- Carries four microplates round a 1.5 mm radius at up to 1500 rpm.
- Plates: 127.76 x 85.48 mm (±0.25), 14.35 mm high, 200 g, two by two, long sides along x. A sprung strand between them needs gaps of 12.5 mm in x and 13 mm in y.
- The strand pushes each plate outward with 8 to 12 N in x and in y; the tray must stop it. A finger tips plates out at their outer corners.
- A 2.5 mm mat covers the floor.
- Datum: centre of the underside. Four mounts with M4 threads are at x±100, y±68. A 92 mm crank flange has M4 threads on both axes, at 28.5 and 40 mm radius.
- Fixed parts start 4 mm below. The tray may rise 36 mm and, while circling, stay within 320 x 320 mm.
- Wiped with 70% ethanol. 1,000 a year, in a sheet-metal shop.

Everything here is shaken at 157² x 0.0015 = 37 m/s², so weight counts. In 2.5 mm aluminium the tray has 154 cm³ and weighs 0.41 kg; the same in steel would add 0.8 kg and 30 N of unbalance. I choose 5052-H32, laser cut, bent and powder coated, since it takes an inside radius of one thickness without cracking.

Four lips stop the plates. Two plates and the strand's gap give 268 x 184 mm inside. The lips are 17.5 mm high overall, or 12.5 above the mat, so a plate's top stands 1.9 mm proud of them. The 2.5 mm bends end level with the mat's top, and each plate meets a flat wall.

The corners are cut away by 13 mm each way, with R7 in the floor. That bares 10.5 mm of each plate's outer corner along both sides for a finger, and the lips need no welded seams.

Twelve 4.5 mm holes pass the M4 threads to mounts and crank flange. Circling, the tray takes 276 x 192 mm.

The model, in build123d:

```python
"""Tray."""

from build123d import *

CLEAR_4 = 4.5
LEG_X, MOUNT_Y = 100, 68
MOUNTS = [(side * LEG_X, end * MOUNT_Y) for side in (-1, 1) for end in (-1, 1)]
TRAY_INSIDE = (268, 184)  # four SBS plates, 127.76 x 85.48, each sprung into a corner
TRAY_T = 2.5
TRAY_R = 2.5
TRAY_H = 17.5
NOTCH, NOTCH_R, LIP_R = 13, 7, 2
POST_R = 28.5
HUB_SCREW_R = 40
TRAY_X, TRAY_Y = (inside / 2 + TRAY_T for inside in TRAY_INSIDE)
DIAMOND = [(1, 0), (0, 1), (-1, 0), (0, -1)]
POSTS = [(POST_R * x, POST_R * y) for x, y in DIAMOND]
HUB_SCREWS = [(HUB_SCREW_R * x, HUB_SCREW_R * y) for x, y in DIAMOND]


def folded(points, radii, thickness):
    """The section of a bent sheet, from the corners of its middle line and the inside radii."""
    with BuildSketch(mode=Mode.PRIVATE) as section:
        with BuildLine():
            FilletPolyline(*points, radius=[r + thickness / 2 for r in radii])
        trace(line_width=thickness)
    return section.sketch


half = TRAY_T / 2
with BuildPart() as tray:
    for plane, span, run in ((Plane.XZ, TRAY_X - half, TRAY_Y), (Plane.YZ, TRAY_Y - half, TRAY_X)):
        with BuildSketch(plane):
            add(folded([(-span, TRAY_H), (-span, half), (span, half), (span, TRAY_H)], [TRAY_R] * 2, TRAY_T))
        extrude(amount=run - NOTCH, both=True)
    fillet(tray.edges().filter_by(Axis.Z).group_by(Axis.Z)[0], NOTCH_R)
    fillet(tray.edges().group_by(Axis.Z)[-1].filter_by(lambda e: e.length < 2 * TRAY_T), LIP_R)
    with Locations(*MOUNTS, *HUB_SCREWS, *POSTS):
        Hole(CLEAR_4 / 2)

result = tray.part
```
